A pivoting camera block is carried by a hollow trunnion in a thin ball bearing. This part goes on the trunnion's end, outside the bearing, and stops the block from sliding inward.

Datum: the bearing's outer face, on the trunnion's axis.

- Bearing: inner ring 12 mm outside, outer ring 12.6 inside; both faces are flush.
- Trunnion end: 7.97 mm diameter, 4.6 long, with a 5 mm bore for wires. A flat, 3.5 mm from the axis, runs from 1.0 mm out to the tip.
- Wires enter the bore from the end and need the space beyond the tip.
- The recess round it is in a cover that comes off first; its nearest wall is 16 mm from the axis.
- Load: a 0.6 kg block with 3 g knocks, about 20 N along the axis.
- It must come off with a small hand tool when seals are changed.
- Clean, dry air; 40 a year.

Only 20 N has to be held, but the collar must press on the turning ring and never on the still one. I turn a brass ring with a raised foot: 11.5 mm in diameter and 0.8 high, so it touches only the inner ring. The rest, 13 mm across, stands clear of the outer ring and leaves 9.5 mm to the recess's nearest wall.

It is 4.6 mm long and ends flush with the trunnion, so wires can bend straight into the bore.

An M2 set screw, 2.7 mm from the bearing, bears on the trunnion's flat. A thread on the trunnion would have weakened its thin wall further, and a clip would have needed a groove. The wall is 2.5 mm thick, which gives the screw 2 mm of thread when it is tight. Brass taps cleanly at this size and doesn't rust. The screw must be tightened lightly, as only 1 mm of trunnion lies under the flat.

CAD program (CadQuery, mm):

```python
"""Pan collar."""

import cadquery as cq

COLLAR_SCREW_Z = 2.7

collar = (
    cq.Workplane("XZ")
    .polyline([(4, 0), (5.75, 0), (5.75, 0.8), (6.5, 0.8), (6.5, 4.6), (4, 4.6)])
    .close()
    .revolve(360, (0, 0, 0), (0, 1, 0))
)
screw_hole = (
    cq.Workplane("YZ", origin=(6.5, 0, COLLAR_SCREW_Z))
    .circle(2 / 2)
    .extrude(-3.5)
)

result = collar.cut(screw_hole)
```
